- Where a drone's arm leaves the body, this part closes the gap between arm, cover and floor plate against spray and rinse water.
- Measured from the arm's axis, and outward from the body's centre.
- Arm: a rounded box 58 mm wide and 50 mm high, corner radius 12 mm, constant out to 176 mm; then it tapers. Its sides bulge slightly, to 58.7 mm at the axis.
- Cover: 1 mm plastic with a notch open at the bottom, its top 29 mm above the axis with 16 mm corners. The notch is 66 mm wide at 168 mm and widens outward, each side at 35° to the arm's axis. The wall lies between 170 and 171 mm at the notch's top, and between 166 and 169 mm at its sides.
- Floor plate: directly under the arm, where it ends at 176 mm in a tongue 58 mm wide, with a recess 1.2 mm deep from 166 mm outward.
- The cover is pressed on from above and removed for service; the seal stays on the arm.
- Annual need: 1,600.

The gap is 4 mm at the top, 2.6 to 4.1 mm along the straight sides and only 1.2 mm below, so no stock profile fits. I mould a closed ring in soft EPDM, 30 Shore A, which a thin cover can squeeze without bulging.

The ring is 10 mm long. It runs from 166 to 176 mm, so it starts at the recess and covers the wall all round the notch, from 166 to 171 mm. Its section is the same throughout, so it draws straight from a two-plate mould that parts at an end face.

Outside, it is 0.8 mm larger than the notch at the top, and at each side where the notch is 66 mm wide. Inside, it is 0.7 mm smaller than the arm at the sides and top, so it grips by stretch. These walls are 5.5 mm thick when free, thinning to 5.2 mm at the axis, where the arm bulges. The cover squeezes them to 4 mm at the top, by 27%. The tightest place is on the sides, just above the axis: there 5.3 mm is squeezed to 2.6 mm, by half. It lies 0.3 mm from the ring's inner end, past which the rubber can give way a little, but half is still too much: solid rubber should bear no more than about 30% for long, and so hard a push makes the cover stiff to fit and may bulge it after all. So the ring's outer sides must change: from 166 to 169 mm they must flare with the notch, at 35°, and be only 0.3 mm larger than it. Then 3.6 mm is squeezed to 2.6 mm, by 28%, and the ring still draws, towards its wider end. Its inner corners move in by 1.9 mm each, so the foam strips on the floor plate's rim, which end there, must be 1.5 mm longer at each end. The run underneath is 1.6 mm and is pressed into the 1.2 mm recess. The lower outside corners are rounded to 3 mm.

The model, in OpenSCAD:

```openscad
/*
Sealing ring. Soft, 30 Shore A. Stretched over the arm's root; fills the canopy's notch, and below it the seat on the lower plate's tongue.
x counts outward from the ring's inner end, 166 mm from the body's centre; y and z count from the arm's axis.
*/

$fn = 96;

PLATE_GAP = 50;
NOTCH_W = 66;
NOTCH_TOP = 29;
NOTCH_R = 16;
ROOT_W = 58;
ROOT_EDGE = 12;
RING_T = 10;
RING_SQUEEZE = 0.8;
RING_STRETCH = 0.7;
RING_RUN = 1.6;
RUN_STRETCH = 0.3;
SEAT_R = 3;

function arc(centre, r, from, to, steps) =
    [for (i = [0:steps]) let (t = from + (to - from) * i / steps)
        centre + r * [cos(t), sin(t)]];

module notch_outline(half, grow, bottom, bottom_r) {
    top_r = NOTCH_R + grow;
    hull()
        for (s = [-1, 1]) {
            translate([s * (half + grow - top_r), NOTCH_TOP + grow - top_r])
                circle(top_r);
            translate([s * (half + grow - bottom_r), bottom + bottom_r])
                circle(bottom_r);
        }
}

// The root's rounded box, flat above and below and with slightly bulging sides.
module arm_section(wall = 0) {
    cy = ROOT_W / 2 - ROOT_EDGE;
    cz = PLATE_GAP / 2 - ROOT_EDGE;
    r = ROOT_EDGE - wall;
    low = 3;
    a = [cy + r * cos(low), cz + r * sin(low)];
    side_r = a[1] / sin(low);
    side = arc([a[0] - side_r * cos(low), 0], side_r, -low, low, 16);
    half = concat(
        arc([cy, -cz], r, -90, -low, 24),
        [for (i = [1:len(side) - 2]) side[i]],
        arc([cy, cz], r, low, 90, 24)
    );
    polygon(concat(half, [for (p = half) -p]));
}

rotate([90, 0, 90])
    linear_extrude(RING_T)
        difference() {
            notch_outline(NOTCH_W / 2, RING_SQUEEZE, RUN_STRETCH - RING_RUN - PLATE_GAP / 2, SEAT_R);
            for (sink = [0, RING_STRETCH - RUN_STRETCH])
                translate([0, -sink])
                    arm_section(RING_STRETCH);
        }
```
